- Stops a fixed wheel axle from turning and from walking out sideways, yet lets a fitter free it.
- Datum: the axle's centre, on the inboard face of a 20 mm steel plate that carries the axle's end.
- The axle end, 40 diameter, sticks out 16. A slot across it has its floor 12 ahead of the centre and its far wall 6.5 from the plate.
- Worst torque: 130 N m, if both wheels' bearings seize and their rings drag on the axle.
- Screw heads of 16 diameter sit 71 ahead of the axle, 41 above and 41 below it.
- A hydraulic cylinder stands in front of the plate, from 48 ahead of the axle to 18 behind; tools get in only ahead of it.
- The plate ends 150 ahead of the axle.
- 80 a year, in a wet wheel bay.

A flat bar in the slot does both jobs. Its faces hold the axle endways and its edge, against the slot's floor, stops it turning. At 6 mm thick it leaves 0.5 mm to the slot's far wall, and its edge stands 0.3 off the floor.

The floor is a flat about 32 wide, so the keeper, 44 wide, covers it fully and still passes 11 mm clear of the screw heads above and below. Under 130 N m the flat's corner, 16 from the centre, pushes with about 8 kN. Two M8 screws share that, 4.1 kN each. The push is also off their line, so they hold the 130 N m as a couple, 45 apart: another 2.9 kN crosswise, and about 5 kN in all on each. An M8 of class 8.8 shears at about 17 kN.

The screws sit 65 and 110 ahead of the axle, where a key gets past the cylinder. That makes the keeper 118 long, ending 20 short of the plate's edge. It is laser-cut S235, tumbled to take off the burr that would jam in the slot, and zinc plated.

The part in build123d (millimetres):

```python
"""Axle keeper. Origin on the axle."""

from build123d import *

KEEPER_FLAT = 12
KEEPER_T = 6
KEEPER_L = 118
KEEPER_W = 44
KEEPER_SCREWS = [(-110, 0), (-65, 0)]  # from the axle; a key reaches these ahead of the hydraulic cylinder
CLEAR = {3: 3.4, 4: 4.5, 5: 5.5, 6: 6.6, 8: 9, 10: 11, 12: 13.5, 14: 15.5, 16: 17.5, 20: 22}
CUT = Mode.SUBTRACT


def holes(d, points):
    with Locations(*points):
        Circle(d / 2, mode=CUT)


def panel(u0, v0, u1, v1, r=0, mode=Mode.ADD):
    """A rectangle between two corners."""
    with Locations(((u0 + u1) / 2, (v0 + v1) / 2)):
        if r:
            RectangleRounded(abs(u1 - u0), abs(v1 - v0), r, mode=mode)
        else:
            Rectangle(abs(u1 - u0), abs(v1 - v0), mode=mode)


with BuildPart() as keeper:
    with BuildSketch():
        panel(-KEEPER_FLAT - KEEPER_L, -KEEPER_W / 2, -KEEPER_FLAT - 0.3, KEEPER_W / 2, 3)
        holes(CLEAR[8], KEEPER_SCREWS)
    extrude(amount=KEEPER_T)

result = keeper.part
```
